- Job: carries torque from a shaft into a floating toothed sleeve, in a gear coupling that reverses often.
- Datum: the hub's inner end. The other hub starts 6 mm beyond it.
- Shaft: 90 m6, with a 25 x 14 key to DIN 6885-1.
- Sleeve teeth: 84, module 2, 20°, straight and of full thickness. Tips on 165 mm, roots on 172.2 mm, 27.5 mm long, centred at 25 mm.
- The sleeve's end stop is at 42.75 mm; its bore there is 162.4 mm.
- An O-ring, 159.3 x 5.7, sits in the sleeve at 49 mm and needs a smooth 160 mm land. It is pushed on over the hub's outer end.
- The sleeve tilts 1.5° any way and slides 2 mm each way.
- Torque: 8,400 N m at worst.
- Length: 97 mm at most.
- Must come off the shaft again, pulled from the inner end.
- 2,400 a year, running in grease.

Frequent reversing calls for a tight fit as well as the key. The 89.95 mm bore, when ground to size, is at least 0.063 mm tight and grips with about 6,000 N m over the 85 mm hub; the key takes the rest.

The teeth must work while tilted, so their flanks are barrelled to a 340 mm radius. At 1.5° the contact moves 8.9 mm from the middle, inside the sleeve teeth's 13.75 mm. The tips form a 172 mm sphere that centres the sleeve at any angle. The teeth are thinned by 0.4 mm for backlash. They end 2.75 mm short of the sleeve's stop, but 1.5° of tilt uses 2.2 mm of that, so the full 2 mm of slide is there only up to about 0.5° of tilt.

At 2,400 a year a die forging in 42CrMo4 pays. It is turned, hobbed and broached, the teeth are induction hardened, and the bore and seal land are ground. The barrel lies 1.5 mm below the tooth roots, which lets the hob run out.

A 12 mm long, 15° lead narrows the outer end to about 153.6 mm, so the O-ring rides up without being cut. Two M16 holes in the inner end take a puller, a quarter turn from the keyway.

CAD program (CadQuery, mm):

```python
"""Hub."""

from math import acos, cos, pi, radians, sin, sqrt, tan
import cadquery as cq

MODULE = 2
TEETH = 84
PRESSURE_ANGLE = 20
BACKLASH = 0.4  # taken off the hub's teeth; full tilt uses 0.3 of it
CROWN_R = 340  # the barrelling of the hub's flanks, hobbed to within 0.01 where they bear
ROOT_FILLET = 0.6
PITCH_R = MODULE * TEETH / 2
TIP_R = PITCH_R + MODULE  # a sphere, on which the sleeve centres
ROOT_R = PITCH_R - 1.25 * MODULE  # straight along the tooth
HUB_D = 160
HUB_L = 85
SHAFT_D = 90  # m6, to ISO R775
BORE_D = SHAFT_D - 0.05
KEY_W = 25  # DIN 6885-1 keyway, JS9, for a key 25 x 14; the fitter closes it with sealant against the grease
KEY_DEPTH = 5.4
KEY_CORNER = 0.6
BORE_CHAMFER = 1
LEAD_L = 12  # leads the O-ring onto the barrel
LEAD_ANGLE = 15
LEAD_BLEND = 10  # eases the O-ring over the top of the lead
INNER_ROUND = 1.5
PULLER_HOLES, PULLER_CIRCLE, PULLER_ANGLE = 2, 122, 90  # in the inner end, to draw the hub off its shaft
PULLER_D, PULLER_PITCH, PULLER_THREAD_L, PULLER_DRILL_L = 16, 2, 20, 26
FACE_W = 30
MESH_Z = 25
TOOTH_CHAMFER = 1
COLLAR_FILLET = 0.8
EDGE = 0.5
END_R = HUB_D / 2 - LEAD_L * tan(radians(LEAD_ANGLE))
FACE_Z0, FACE_Z1 = MESH_Z - FACE_W / 2, MESH_Z + FACE_W / 2
TIP_END_R = sqrt(TIP_R**2 - (FACE_W / 2 - TOOTH_CHAMFER) ** 2)
SIDE_R = TIP_END_R - TOOTH_CHAMFER


def polar(r, angle):
    return r * cos(angle), r * sin(angle)


def half_tooth(r, thinned=0):
    """Half the angle, in radians, that an involute tooth spans at radius r."""
    alpha = radians(PRESSURE_ANGLE)
    at_r = acos(PITCH_R * cos(alpha) / r)
    return (pi * MODULE / 2 - thinned) / (2 * PITCH_R) + tan(alpha) - alpha - tan(at_r) + at_r


def between_flanks(flank):
    """The face between a flank, given by three points, and its mirror image."""
    other = [(x, -y) for x, y in flank]
    return (
        cq.Sketch()
        .arc(*flank)
        .segment(flank[2], other[2])
        .arc(*other[::-1])
        .segment(other[0], flank[0])
        .assemble()
    )


def hub_space(offset):
    """A tooth space of the hub, which widens with its distance from the middle of the teeth."""
    thinned = BACKLASH + 2 * (CROWN_R - sqrt(CROWN_R**2 - offset**2))
    flank = [polar(r, pi / TEETH - half_tooth(r, thinned)) for r in (ROOT_R, PITCH_R, TIP_R + EDGE)]
    return between_flanks(flank).vertices("<X").fillet(ROOT_FILLET).reset()


tip = [(TIP_END_R, FACE_Z0 + TOOTH_CHAMFER), (TIP_R, MESH_Z), (TIP_END_R, FACE_Z1 - TOOTH_CHAMFER)]
crowned_space = (
    cq.Workplane("XY")
    .placeSketch(
        *[
            hub_space(offset).moved(cq.Location(cq.Vector(0, 0, MESH_Z + offset)))
            for offset in (-FACE_W / 2 - 1, 0, FACE_W / 2 + 1)
        ]
    )
    .loft()
)

outline = (
    cq.Workplane("XY")
    .moveTo(*tip[0])
    .threePointArc(tip[1], tip[2])
    .lineTo(SIDE_R, FACE_Z1)
    .lineTo(HUB_D / 2, FACE_Z1)
    .lineTo(HUB_D / 2, HUB_L - LEAD_L)
    .lineTo(END_R, HUB_L)
    .lineTo(BORE_D / 2 + BORE_CHAMFER, HUB_L)
    .lineTo(BORE_D / 2, HUB_L - BORE_CHAMFER)
    .lineTo(BORE_D / 2, BORE_CHAMFER)
    .lineTo(BORE_D / 2 + BORE_CHAMFER, 0)
    .lineTo(HUB_D / 2, 0)
    .lineTo(HUB_D / 2, FACE_Z0)
    .lineTo(SIDE_R, FACE_Z0)
    .close()
)
section = cq.Sketch().face(outline.val())
for z, radius in (
    (FACE_Z0, COLLAR_FILLET),
    (FACE_Z1, COLLAR_FILLET),
    (HUB_L - LEAD_L, LEAD_BLEND),
    (0, INNER_ROUND),
):
    corner = cq.selectors.NearestToPointSelector((HUB_D / 2, z, 0))
    section = section.vertices(corner).fillet(radius).reset()

hub = cq.Workplane("XZ").placeSketch(section).revolve(360, (0, 0, 0), (0, 1, 0))
for diameter, depth in ((PULLER_D, PULLER_THREAD_L), (PULLER_D - PULLER_PITCH, PULLER_DRILL_L)):
    hub = hub.cut(
        cq.Workplane("XY")
        .polarArray(PULLER_CIRCLE / 2, PULLER_ANGLE, 360, PULLER_HOLES)
        .circle(diameter / 2)
        .extrude(depth)
    )
keyway = (
    cq.Workplane("XY")
    .box(SHAFT_D / 2 + KEY_DEPTH, KEY_W, HUB_L, centered=(False, True, False))
    .edges("|Z and >X")
    .fillet(KEY_CORNER)
)
hub = hub.cut(keyway)
spaces = [
    crowned_space.rotate((0, 0, 0), (0, 0, 1), (i + 0.5) * 360 / TEETH).val() for i in range(TEETH)
]
hub = hub.cut(cq.Workplane("XY").newObject(spaces))

result = hub
```
